A drone's centre frame needs a weather skin that lifts off for repairs. Datum: frame centre, z = 0 on the lower plate's upper face, y to the tail; mm.
- Rests on M3 standoffs: tops at z = 40 at (±92, ±19), z = 44 at (±44, ±85).
- Lower plate reaches 122 between the six arms (every 60° from x); at each arm a notch 56 wide cuts it back to 107. Forks inside reach 121.
- Arms 29 wide leave through the wall; on one side of each, a latch tab swings out to 16 from the arm's axis, up to z = 36.
- Battery socket at the tail: 30 wide, 15 high.
- A canopy, 160 x 215 with bowed sides, seals on top on foam reaching 3 inside its outline; electronics below stay reachable.
- Filters 64 x 24 on the faces at 30°, 150°, 210° and 330°.
- Nose panel 78 x 25 at z = 24, M2.5 at (±34, ±8), over a service opening.
- Lamp lead through the tail face at x = -20, z = 27.
- Sun and light rain; 150 a year.

It carries no flight load but lives in the sun, so I choose ASA. Vacuum forming needs one cheap tool at 150 a year. The walls come out at 1.5 mm and lean 3° to leave the tool.

The flat top rests on the lower standoffs. A lip 4 mm higher runs inside the canopy's foam: water that gets past the foam must still climb it. The lip also brings the skin up to the four taller standoffs.

The hatch leaves the electronics open. Four rounded tabs, 14 mm across, stand into it for the screws.

The arm openings are 35 mm wide, which clears the latch tabs, and run out through the hem. So does the one for the battery socket. The shell therefore lifts straight off with all arms in place.

Vents of 58 x 18 mm leave a 3 mm lap for each filter. They are routed square to the leaning faces, after forming.

The part in build123d (millimetres):

```python
"""Shell. Here z = 0 lies midway between the plates, 18 mm above the brief's datum."""

import math
from build123d import *

ARM_COUNT = 6
ARM_STEP = 360 / ARM_COUNT
M3_CLEAR = 3.4
GAP = 36  # between the plates
SHELL_REACH = (125, 119)
SKIN, SKIN_DRAFT, SKIN_EDGE, SKIN_CORNER = 1.5, 3, 3.5, 6
CLAMP_STANDOFF = 4
SHELL_STANDOFF = 8
SHELL_TOP, SHELL_HEM = GAP / 2 + CLAMP_STANDOFF + SKIN, 0.5 - GAP / 2
SHELL_SCREW, SHELL_TAB_D = (44, 85), 14
GATE_W, GATE_TOP = 35, 18.7  # openings for the arms
VENT_L, VENT_H, VENT_Z = 58, 18, 0
VENT_ANGLES = (30, 150, 210, 330)
NOSE_Z = 6
NOSE_SCREW = (34, 8)
NOSE_HOLE = 2.7
LIP_INSET, LIP_H, LIP_EDGE, HATCH_INSET = 3.5, SHELL_STANDOFF - CLAMP_STANDOFF, 3.5, 9
CANOPY_W = 160
CANOPY_L = 215
CANOPY_SIDE_R, CANOPY_END_R, CANOPY_CORNER_R = 300, 150, 38
CLAMP_X = 84
FORK_SCREW_Y = 19
AS150_SIZE = (30, 26, 15)
LAMP_X = -20
LAMP_Z = 9
LAMP_HOLE = 8
TOP = (Align.CENTER, Align.CENTER, Align.MAX)


def both(width):
    return -width / 2, width / 2


def twelve_sides(reach, grow=0, corner=SKIN_CORNER):
    """The centre frame in plan: six short faces at the arms and six long ones between them."""
    with BuildSketch() as sketch:
        RegularPolygon(reach[0] + grow, ARM_COUNT, major_radius=False, rotation=ARM_STEP / 2)
        RegularPolygon(reach[1] + grow, ARM_COUNT, major_radius=False, mode=Mode.INTERSECT)
        fillet(sketch.vertices(), corner + grow)
    return sketch.sketch


def square(x, y):
    return [(a, b) for a in (-x, x) for b in (-y, y)]


CLAMP_HOLES = [(8, y) for y in both(2 * FORK_SCREW_Y)]
CLAMP_SCREWS, SHELL_SCREWS = square(CLAMP_X + CLAMP_HOLES[0][0], FORK_SCREW_Y), square(*SHELL_SCREW)
SHELL_HOLES = CLAMP_SCREWS + SHELL_SCREWS


def canopy_plan(inset=0):
    """A barrel shape of four long arcs and four corner arcs."""
    side, end = Vector(CANOPY_W / 2 - CANOPY_SIDE_R, 0), Vector(0, CANOPY_L / 2 - CANOPY_END_R)  # centres of the long arcs
    to_side, to_end, apart = CANOPY_SIDE_R - CANOPY_CORNER_R, CANOPY_END_R - CANOPY_CORNER_R, (end - side).length
    turn = math.degrees(math.acos((to_side**2 + apart**2 - to_end**2) / (2 * to_side * apart)))
    corner = side + (end - side).normalized().rotate(Axis.Z, turn) * to_side
    a, b = (corner + (corner - centre).normalized() * (CANOPY_CORNER_R - inset) for centre in (side, end))
    with BuildSketch() as sketch:
        with BuildLine():
            RadiusArc((a.X, -a.Y), a, inset - CANOPY_SIDE_R)
            RadiusArc(a, b, inset - CANOPY_CORNER_R)
            RadiusArc(b, (-b.X, b.Y), inset - CANOPY_END_R)
            RadiusArc((-b.X, b.Y), (-a.X, a.Y), inset - CANOPY_CORNER_R)
            RadiusArc((-a.X, a.Y), -a, inset - CANOPY_SIDE_R)
            RadiusArc(-a, -b, inset - CANOPY_CORNER_R)
            RadiusArc(-b, (b.X, -b.Y), inset - CANOPY_END_R)
            RadiusArc((b.X, -b.Y), (a.X, -a.Y), inset - CANOPY_CORNER_R)
        make_face()
    return sketch.sketch


def shell_body(wall, bottom):
    """The shell's outside, or with wall its inside, down to bottom."""
    top = SHELL_TOP - wall
    plans = [Pos(0, 0, z) * twelve_sides(SHELL_REACH, (SHELL_TOP - z) * math.tan(math.radians(SKIN_DRAFT)) - wall) for z in (bottom, top)]
    lip = [Pos(0, 0, top + h) * canopy_plan(LIP_INSET + wall + h / 5) for h in (0, LIP_H)]
    with BuildPart() as body:
        loft(plans, ruled=True)
        fillet(body.edges().group_by(Axis.Z)[-1], SKIN_EDGE - wall)
        loft(lip, ruled=True)
        fillet(body.edges().group_by(Axis.Z)[-1], LIP_EDGE - wall)
    return body.part


def skirt(angle, z=VENT_Z):
    """The outside of a long face of the shell: x level, y up the face, z outward."""
    reach = SHELL_REACH[1] + (SHELL_TOP - z) * math.tan(math.radians(SKIN_DRAFT))
    return Rot(0, 0, angle + 90) * Pos(0, -reach, z) * Rot(90 - SKIN_DRAFT, 0, 0)


LAMP, NOSE = skirt(90, LAMP_Z) * Pos(-LAMP_X, 0, 0), skirt(270, NOSE_Z)
SHELL_SLOTS = [*((a, VENT_Z) for a in VENT_ANGLES), (270, NOSE_Z)]  # the vents, and a service opening behind the nose panel
TAIL_GATE_W, TAIL_GATE_TOP = AS150_SIZE[0] + 3, AS150_SIZE[2] + 1.5 - GAP / 2  # for the battery's plug


def hatch_outline():
    """Four tabs stand into it, and take the shell's screws under the canopy."""
    plan = canopy_plan(HATCH_INSET)
    with BuildSketch() as sketch:
        add(plan)
        with Locations(*SHELL_SCREWS):
            Circle(SHELL_TAB_D / 2, mode=Mode.SUBTRACT)
        fillet([v for v in sketch.vertices() if plan.wire().distance_to(v) < 0.01 and min(math.dist((v.X, v.Y), at) for at in SHELL_SCREWS) < SHELL_TAB_D / 2 + 0.01], 4.2)
    return sketch.sketch


outside, inside, hatch = shell_body(0, SHELL_HEM), shell_body(SKIN, -GAP), hatch_outline()
with BuildPart() as shell:
    add(outside)
    add(inside, mode=Mode.SUBTRACT)
    extrude(hatch, amount=GAP, dir=(0, 0, 1), mode=Mode.SUBTRACT)
    with Locations((0, 0, GATE_TOP)), PolarLocations(SHELL_REACH[0] + 2.5, ARM_COUNT):
        Box(10, GATE_W, 2 * GAP, align=TOP, mode=Mode.SUBTRACT)
    with Locations((0, SHELL_REACH[1], TAIL_GATE_TOP)):
        Box(TAIL_GATE_W, 10, GAP, align=TOP, mode=Mode.SUBTRACT)
    with BuildSketch(*[Plane(skirt(*slot)) for slot in SHELL_SLOTS]):
        SlotOverall(VENT_L, VENT_H)
    extrude(amount=2 * SKIN, both=True, mode=Mode.SUBTRACT)
    with Locations(*[(x, y, SHELL_TOP + LIP_H) for x, y in SHELL_HOLES]):
        Hole(M3_CLEAR / 2, LIP_H + 2 * SKIN)
    with Locations(LAMP):  # the lamp's lead
        Hole(LAMP_HOLE / 2, 2 * SKIN)
    with Locations(NOSE), Locations(*square(*NOSE_SCREW)):
        Hole(NOSE_HOLE / 2, 2 * SKIN)

result = shell.part
```
